This part is the fixed half of an elbow's end stop on a robot arm: it stands in a cast aluminium wall 11 mm thick, and a buffered block swings against it at either end of travel with up to 12 kN. Depths count inward from the wall's outer face, where the part must be fitted under a belt that runs 7.5 mm off it; the buffers lie 13.7 to 21.7 mm deep. The part's axis is 51.5 mm from the joint's, round which a reducer body of 45 mm radius and a ring of screw heads turn, the heads reaching out to a depth of 22.5 mm. The elbow's housing turns with them, and from a depth of 13.5 mm inward its bore of 58 mm radius surrounds the pin. We build 400 arms a year.

The turning parts fix the pin's size. The reducer's body and the housing's bore each pass 6.5 mm from its axis, so the pin is 12 mm thick and clears both by 0.5 mm. It ends 22 mm deep, 0.5 mm short of the screw heads.

Through the wall the shank grows to 16 mm, which spreads the load on the aluminium, and it runs on 1 mm past the wall to shorten the thin part. The load then acts 5.7 mm from the step: 12 000 × 5.7 / (π × 12³/32) = 403 MPa. Mild steel would bend, so I use 42CrMo4, quenched and tempered, with a 1 mm radius at the step.

A flange of 36 mm, 4 mm thick so that low screw heads still clear the belt, lies on the outer face with four M5 screws on a 25 mm circle. It keeps the pin from tipping and lets it be changed from outside after a hard blow.

The part in build123d (millimetres):

```python
"""Stop pin of the elbow joint, J3, drawn in its place on the arm.

The wall's outer face is y = -66, and depth runs toward +Y. The joint's axis lies along y at x = 0, z = 380, and the pin's at x = 0, z = 328.5.
"""

import math
from typing import NamedTuple
from build123d import *

ARM_LENGTH = 380
LEAD = 0.5  # lead-in chamfer
BREAK = 0.3  # chamfer on turned edges
PLAY = 0.04  # off the diameter of a spigot
PITCH = {3: 0.5, 4: 0.7, 5: 0.8, 6: 1, 8: 1.25, 9: 0.75, 10: 1.5, 12: 1, 22: 1.5, 36: 1.5}
CLEAR = {3: 3.4, 4: 4.5, 5: 5.5, 6: 6.6, 8: 9, 10: 11}
HERE = Location()


def spot(axis, a, b, h):
    """The point h along an axis and (a, b) across it."""
    return Vector({"X": (h, a, b), "Y": (a, h, b), "Z": (a, b, h)}[axis[-1]])


def sign(side):
    return -1 if side[0] == "-" else 1


def facing(side, level, at=(0, 0), turn=0):
    """A place whose z looks toward a side, such as "-Y"."""
    return Plane(spot(side, *at, level), spot(side, 1, 0, 0), spot(side, 0, 0, sign(side))).location * Rot(0, 0, turn)


def ring(diameter, count, start=0, at=(0, 0)):
    angles = [math.radians(start + 360 * k / count) for k in range(count)]
    return tuple((at[0] + diameter / 2 * math.cos(a), at[1] + diameter / 2 * math.sin(a)) for a in angles)


def arcs(corners, inset=0):
    """For each corner (a, b, radius) of a closed outline that is moved inward by inset: its point, or three points of its arc."""
    points = [complex(*c[:2]) for c in corners]
    hand = math.copysign(1, sum((p.conjugate() * q).imag for p, q in zip(points, points[1:] + points[:1])))
    found = []
    for corner, before, point, after in zip(corners, points[-1:] + points, points, points[1:] + points[:1]):
        come, go = (point - before) / abs(point - before), (after - point) / abs(after - point)
        bend = math.atan2((go / come).imag, (go / come).real)
        inward = 1j * hand * (come + go) / abs(come + go)
        point += inward * inset / math.cos(bend / 2)
        if len(corner) > 2 and corner[2]:
            convex = math.copysign(1, bend * hand)
            radius = max(corner[2] - convex * inset, 0.2)
            leg = radius * abs(math.tan(bend / 2))
            found.append([point - come * leg, point + inward * convex * radius * (1 / math.cos(bend / 2) - 1), point + go * leg])
        else:
            found.append([point])
    return [[(p.real, p.imag) for p in corner] for corner in found]


def closed(corners):
    edges = []
    for corner, following in zip(corners, corners[1:] + corners[:1]):
        if len(corner) == 3:
            edges.append(Edge.make_three_point_arc(*corner))
        if (following[0] - corner[-1]).length > 1e-6:
            edges.append(Edge.make_line(corner[-1], following[0]))
    return Wire(edges)


def outline(axis, corners, level, inset=0):
    return closed([[spot(axis, *p, level) for p in corner] for corner in arcs(corners, inset)])


def turn(axis, profile, at=(0, 0), mode=Mode.ADD):
    """Revolves a profile of (diameter, level, corner radius)."""
    half = arcs([(p[0] / 2, *p[1:]) for p in profile])
    face = Face(closed([[spot(axis, at[0], at[1] - r, h) for r, h in corner] for corner in half]))
    revolve(face, Axis(spot(axis, *at, 0), spot(axis, 0, 0, 1)), mode=mode)


def broken(profile, size=BREAK):
    """A turned profile with a chamfer on each square outside corner."""
    points = [complex(p[0] / 2, p[1]) for p in profile]
    hand = math.copysign(1, sum((p.conjugate() * q).imag for p, q in zip(points, points[1:] + points[:1])))
    found = []
    for corner, before, point, after in zip(profile, points[-1:] + points, points, points[1:] + points[:1]):
        come, go = point - before, after - point
        square = hand * (go / come).imag > 0.99 * abs(go / come)
        if square and corner[0] and len(corner) == 2 and min(abs(come), abs(go)) > 2.5 * size:
            found += [(2 * p.real, p.imag) for p in (point - come / abs(come) * size, point + go / abs(go) * size)]
        else:
            found.append(corner)
    return tuple(found)


class Holes(NamedTuple):
    """Round cuts that open toward a side. kind: drill, tap, ream, flat (counterbore), bore (milled) or seat (a fit, with lead-in)."""
    side: str
    level: float
    spots: tuple
    d: float
    depth: float
    kind: str = "drill"
    frame: Location = HERE

    def solids(self):
        r, deep = self.d / 2, -self.depth
        profile = [(0, 0), (r + LEAD, 0), (r, -LEAD)] if self.kind == "seat" else [(0, 0), (r, 0)]
        profile.append((r, deep))
        if self.kind == "tap":
            r, deep = r - PITCH[self.d] / 2, deep - 2 * PITCH[self.d]
            profile += [(r, -self.depth), (r, deep)]
        profile.append((0, deep - r * math.tan(math.radians(20)) * (self.kind in ("tap", "drill"))))
        cutter = Solid.revolve(Face(outline("Y", profile, 0)), 360, Axis.Z)
        return [cutter.moved(self.frame * facing(self.side, self.level, p)) for p in self.spots]


class Bolts(NamedTuple):
    """A pattern of screws through a joint face, heads toward a side; grip is what lies between head and face."""
    side: str
    face: float
    spots: tuple
    size: int
    length: int
    grip: float
    head: str = "Screw"
    frame: Location = HERE

    @property
    def under(self):
        return self.face + sign(self.side) * self.grip

    @property
    def tapped(self):
        return Holes(self.side, self.face, self.spots, self.size, math.ceil(self.length - self.grip + 1.5 * PITCH[self.size]), "tap", self.frame)

    @property
    def clear(self):
        return Holes(self.side, self.under, self.spots, CLEAR[self.size], self.grip + LEAD, "drill", self.frame)

    @property
    def places(self):
        return [self.frame * facing(self.side, self.under, p) for p in self.spots]

    def sunk(self, diameter, depth):
        return Holes(self.side, self.under + sign(self.side) * depth, self.spots, diameter, depth, "flat", self.frame)


def machine(*features):
    """Cuts the faces and bores one by one, then all the small holes."""
    small = [f for f in features if getattr(f, "kind", "") in ("drill", "tap")]
    for feature in features:
        if feature not in small:
            add(feature.solids(), mode=Mode.SUBTRACT)
    if small:
        add([cutter for feature in small for cutter in feature.solids()], mode=Mode.SUBTRACT)


J3_PAD = -53.5
BELT_FACE = -66
J3_PIN, J3_PIN_SHANK, J3_PIN_FLANGE, J3_PIN_RADIUS, J3_PIN_END = 12, 16, 36, 51.5, -44
J3_PIN_AT = (0, ARM_LENGTH - J3_PIN_RADIUS)
J3_PIN_BOLTS = Bolts("-Y", BELT_FACE, ring(25, 4, 45, J3_PIN_AT), 5, 12, 4, "Button screw")
J3_PIN_PROFILE = broken(((0, J3_PIN_BOLTS.under), (J3_PIN_FLANGE, J3_PIN_BOLTS.under), (J3_PIN_FLANGE, BELT_FACE), (J3_PIN_SHANK - PLAY / 2, BELT_FACE), (J3_PIN_SHANK - PLAY / 2, J3_PAD - LEAD),
                         (J3_PIN, J3_PAD - LEAD, 1), (J3_PIN, J3_PIN_END), (0, J3_PIN_END)))
J3_PIN_CUTS = {"screw holes": J3_PIN_BOLTS.clear}


def turned(axis, profile, *cuts, at=(0, 0)):
    with BuildPart() as piece:
        turn(axis, profile, at)
        machine(*cuts)
    return piece.part


result = turned('Y', J3_PIN_PROFILE, *J3_PIN_CUTS.values(), at=J3_PIN_AT)
```
